Four fuse holders side by side at 17.8 mm pitch each deliver 15 A, and this piece gathers it. Heights are in mm from the holders' middle. Each holder's clamp screw is at 30.5, and its cage, 8.4 wide inside, spans 25.7 to 35.3. A metal riser ends at 25.3, and the housing ends at 38. The entry mouth is 9 wide and 3.9 deep. In the first three holders the conductor lies straight against the contact tail. In the fourth, the output cable's lug comes between, with a flat blade 6 wide and 2 thick, and takes the full 60 A. The piece is insulated afterwards, and the air reaches 80 °C. 20,000 a year.

Up to 45 A flows along the piece towards the fourth holder; that holder's own 15 A joins at the clamp. Copper strip 1.5 mm thick, blanked and tinned, carries it with little heat. The back is 13 mm high, so it runs at 45 / 19.5 = 2.3 A/mm².

The teeth are 5 mm wide and 13 long. They end at 26.5, clear of the riser. The first three carry 2 A/mm².

The last tooth would be too thin for 45 A at that width. It is therefore 8.6 mm wide, the most that the 9 mm mouth takes with play, until 0.4 mm before the cage. That neck runs at 3.5 A/mm². Inside the cage the tooth is 5 mm wide, at up to 6 A/mm² over the few millimetres in which the clamped blade takes over the current.

A joggle sets the last tooth back by 2 mm, the blade's thickness, so the blade lies flat between tooth and tail while the other teeth stay seated. Corners are rounded to 0.8 mm.

CAD program (FreeCAD, mm):

```python
"""Comb busbar. Drawn about its middle plane; the last tooth is set back by the thickness of the lug's blade."""

import math

import FreeCAD as App
import Part
from FreeCAD import Vector

STRINGS = range(4)
MODULE = 17.8
TERMINAL_V = 30.5
COMB_T = 1.5
TOOTH = (5, 13)
COMB_TIP = 26.5
COMB_BACK = 13
COMB_CORNER = 0.8
COMB_ROOT, TEETH = COMB_TIP + TOOTH[1], [MODULE * (i - 1.5) for i in STRINGS]
FEED_NECK = (8.6, TERMINAL_V + 5.2)  # width and start: the last tooth carries 45 A, at 3.5 A/mm2
BLADE = (6, 2)
COMB_LINE = [(TEETH[0] - TOOTH[0] / 2, 0), (TEETH[3] - 10.5, 0), (TEETH[3] - 7.5, -BLADE[1]), (TEETH[3] + FEED_NECK[0] / 2, -BLADE[1])]  # (u, w)


def mirrored(half):
    return [(-a, b) for a, b in reversed(half)] + half


def rounded_face(corners, radii):
    """Face of a closed polygon, each corner rounded by its own radius (0 keeps it sharp)."""
    arcs = []
    for i, (corner, radius) in enumerate(zip(corners, radii)):
        if radius == 0:
            arcs.append((corner, None, corner))
            continue
        back = (corners[i - 1] - corner).normalize()
        ahead = (corners[(i + 1) % len(corners)] - corner).normalize()
        half_angle = back.getAngle(ahead) / 2
        reach = radius / math.tan(half_angle)
        middle = (back + ahead).normalize() * (radius / math.sin(half_angle) - radius)
        arcs.append((corner + back * reach, corner + middle, corner + ahead * reach))

    edges = []
    for i, (start, middle, end) in enumerate(arcs):
        edges.append(Part.LineSegment(arcs[i - 1][2], start).toShape())
        if middle is not None:
            edges.append(Part.Arc(start, middle, end).toShape())
    return Part.Face(Part.Wire(edges))


def strip(points, t, radius):
    """Section of a bent strip, from its middle line and its inner bend radius."""
    line = [Vector(u, 0, w) for u, w in points]
    normals = []
    for a, b in zip(line, line[1:]):
        along = (b - a).normalize()
        normals.append(Vector(-along.z, 0, along.x))
    normals = [normals[0]] + normals + [normals[-1]]

    upper, lower, upper_radii, lower_radii = [], [], [], []
    for i, point in enumerate(line):
        n1, n2 = normals[i], normals[i + 1]
        shift = (n1 + n2) * (t / 2 / (1 + n1.dot(n2)))
        upper.append(point + shift)
        lower.append(point - shift)
        if i in (0, len(line) - 1):
            over, under = 0, 0
        elif n2.x > n1.x:  # bends down: the upper side is the outer one
            over, under = radius + t, radius
        else:
            over, under = radius, radius + t
        upper_radii.append(over)
        lower_radii.append(under)
    return rounded_face(lower + upper[::-1], lower_radii + upper_radii[::-1])


def comb_outline():
    """Corners of the comb, seen from the front."""
    half, (neck, shoulder), corners = TOOTH[0] / 2, FEED_NECK, []
    for u in TEETH:
        side = [(half, COMB_ROOT)] if u < TEETH[3] else [(half, shoulder), (neck / 2, shoulder), (neck / 2, COMB_ROOT)]
        corners += [(u + du, v) for du, v in mirrored([(half, COMB_TIP), *side])]
    return corners[1:-1] + [(corners[end][0], COMB_ROOT + COMB_BACK) for end in (-1, 0)]


outline = [Vector(u, v, -5) for u, v in comb_outline()]
comb = rounded_face(outline, [COMB_CORNER] * len(outline)).extrude(Vector(0, 0, 10))
bent = strip(COMB_LINE, COMB_T, COMB_T).extrude(Vector(0, COMB_ROOT + COMB_BACK, 0))

result = comb.common(bent).removeSplitter()
Part.show(result)
```
